Slurry enters a dredging head through a grate and must reach the eye of a pump that stands above and behind it. This piece is the chamber between them. The datum is the auger's axis at mid-width; y is aft and z is up.

- Front: welded to an upright wall at y = 124. The grate in it spans x = ±116, z = −24 to 44.
- Top: welded under a flat pump plate at z = 48. The eye is 110 mm across, at x = 28, y = 280.
- The plate covers at least x = ±135, back to y = 360. One of its tapped M8 through holes, for the pump's screws, is at x = −124.5, y = 191.
- A hand must reach the eye from below to clear rags. The cover is 160 mm across, on four M6 screws on a 136 mm circle.
- An anode is screwed to the back at z = 10, with two M6 screws at x = ±40.
- Flow 60 m³/h, with stones to 36 mm. 60 a year.

The wall and the pump plate already close the front and top, so the piece needs only a floor and three sides. I fold them from one 4 mm S235 sheet and weld the two rear corners. At the foot of each corner the bends leave a hole about 8 mm wide and 11 mm high, too wide for a plain seam, so a scrap of the sheet is welded in.

Inside it is 240 mm wide and 76 mm high, just larger than the grate, so nothing behind a slot is narrower than the slot. 60 m³/h moves through that section at 0.9 m/s. The back's outer face is at y = 350, which leaves the pump plate at least 10 mm of ledge for the weld. The plate's M8 hole at y = 191 comes out over the left side's top edge and its weld, so it is tapped after welding.

The clean-out hole is 110 mm, like the eye. It sits at y = 255 rather than straight below at 280: the cover's edge then ends at 335, clear of the rear bend that starts at 341. The cover's and anode's M6 holes are tapped in the sheet. Four turns are enough for these light loads.

The part in build123d (millimetres):

```python
"""Suction box. The origin is at mid-width on the front wall, at the floor's underside: y = 124, z = -32 from the auger's axis."""

import math
from build123d import *

X, Y, Z = Vector(1, 0, 0), Vector(0, 1, 0), Vector(0, 0, 1)
SIDES = (1, -1)
DOWN = (Align.CENTER, Align.CENTER, Align.MAX)
ANODE = (120, 40, 20, 80)  # length, width, thickness and screw centres
SHROUD_T = 4
SHROUD_R = 120
SHROUD_OUT = SHROUD_R + SHROUD_T
SUCTION_W, SUCTION_Z, SUCTION_END = 240, (-28, 48), 350
CLEANOUT_D = 110
CLEANOUT_BOLTS = 136
PUMP_AT = (28, 280)


def spot(at, z=Z, x=None):
    """A frame at a point. A screw's frame lies under its head, with z pointing out of the work."""
    return Location(Plane(at, x_dir=x, z_dir=z))


def polar(r, angle, centre=(0, 0)):
    return centre[0] + r * math.cos(math.radians(angle)), centre[1] + r * math.sin(math.radians(angle))


def ring(d, count, z=0.0, start=0.0):
    return [Pos(*polar(d / 2, start + 360 * k / count), z) for k in range(count)]


def on(frame, seats):
    return [frame * seat for seat in seats]


FLIP = Rot(180, 0, 0)
ANODE_HOLES = [Pos(s * ANODE[3] / 2, 0, ANODE[2]) for s in SIDES]
SUCTION_BOX = Pos(0, SHROUD_OUT, SUCTION_Z[0] - SHROUD_T)
CLEANOUT, CLEANOUT_HOLES = Pos(PUMP_AT[0], 255, SUCTION_Z[0] - SHROUD_T) * FLIP, ring(CLEANOUT_BOLTS, 4, SHROUD_T, 45)
HEAD_ANODE = spot((0, SUCTION_END, 10), Y, X)


def block(xs, ys, zs, frame=Location(), mode=Mode.ADD, r=0):
    """A box between these limits, with its upright edges rounded by r."""
    with BuildSketch(Plane(frame * Pos(sum(xs) / 2, sum(ys) / 2, zs[0]))) as plan:
        RectangleRounded(xs[1] - xs[0], ys[1] - ys[0], r) if r else Rectangle(xs[1] - xs[0], ys[1] - ys[0])
    extrude(plan.sketch, zs[1] - zs[0], mode=mode)


def prism(points, t, plane=Plane.XY, mode=Mode.ADD):
    """An outline of straight lines, extruded; a third number rounds that corner."""
    with BuildSketch(plane) as outline:
        Polygon(*[p[:2] for p in points], align=None)
        for p in points:
            if len(p) > 2:
                fillet(outline.vertices().sort_by_distance((*p[:2], 0))[0], p[2])
    extrude(outline.sketch, t, dir=plane.z_dir, mode=mode)


def holes(seats, d, depth, place=Location()):
    """Holes under seats, for a piece that stands at place."""
    with Locations(*on(place.inverse(), seats)):
        Cylinder(d / 2, depth, align=DOWN, mode=Mode.SUBTRACT)


def flange(plane, a, b, angle, shape, t, r=None):
    """Bends a flange from the edge a to b of the sheet on plane (the sheet lies to the left; a positive angle folds up).
    shape: its length, or its further corners about the middle of the edge. Gives the flange's plane."""
    r = r or t
    a, b, up = plane.from_local_coords(a), plane.from_local_coords(b), plane.z_dir
    run, half = (a - b).normalized(), (a - b).length / 2
    hinge = Axis(a + up * (t + r if angle > 0 else -r), run if angle > 0 else -run)
    revolve(Face(Wire.make_polygon([a, b, b + up * t, a + up * t])), hinge, abs(angle))
    middle = Vertex((a + b) / 2).rotate(hinge, abs(angle))
    bent = Plane(Vector(middle), x_dir=run, z_dir=up.rotate(Axis((0, 0, 0), hinge.direction), abs(angle)))
    prism([(-half, 0), (half, 0), *(shape if isinstance(shape, list) else [(half, shape), (-half, shape)])], t, bent)
    return bent


SHROUD_BEND = 5

t, r = SHROUD_T, SHROUD_BEND
x, length, wall = SUCTION_W / 2 - r, SUCTION_END - SHROUD_OUT - r - t, SUCTION_Z[1] - SUCTION_Z[0] - r
with BuildPart() as box:
    block((-x, x), (0, length), (0, t))
    flange(Plane.XY, (x, 0), (x, length - 1), 90, [(length / 2 - 0.5, wall), (-length / 2 - r, wall), (-length / 2 - r, 6), (0.5 - length / 2, 6)], t, r)
    flange(Plane.XY, (-x, length - 1), (-x, 0), 90, [(length / 2 - 0.5, 6), (length / 2 + r, 6), (length / 2 + r, wall), (0.5 - length / 2, wall)], t, r)
    flange(Plane.XY, (x - 1, length), (1 - x, length), 90, [(x - 1, 6), (x + r - 0.5, 6), (x + r - 0.5, wall), (0.5 - x - r, wall), (0.5 - x - r, 6), (1 - x, 6)], t,
        r)
    holes([CLEANOUT], CLEANOUT_D, t, SUCTION_BOX)
    holes(on(CLEANOUT, CLEANOUT_HOLES), 6, 2 * t, SUCTION_BOX)
    holes(on(HEAD_ANODE, ANODE_HOLES), 6, ANODE[2] + t, SUCTION_BOX)

result = box.part
```
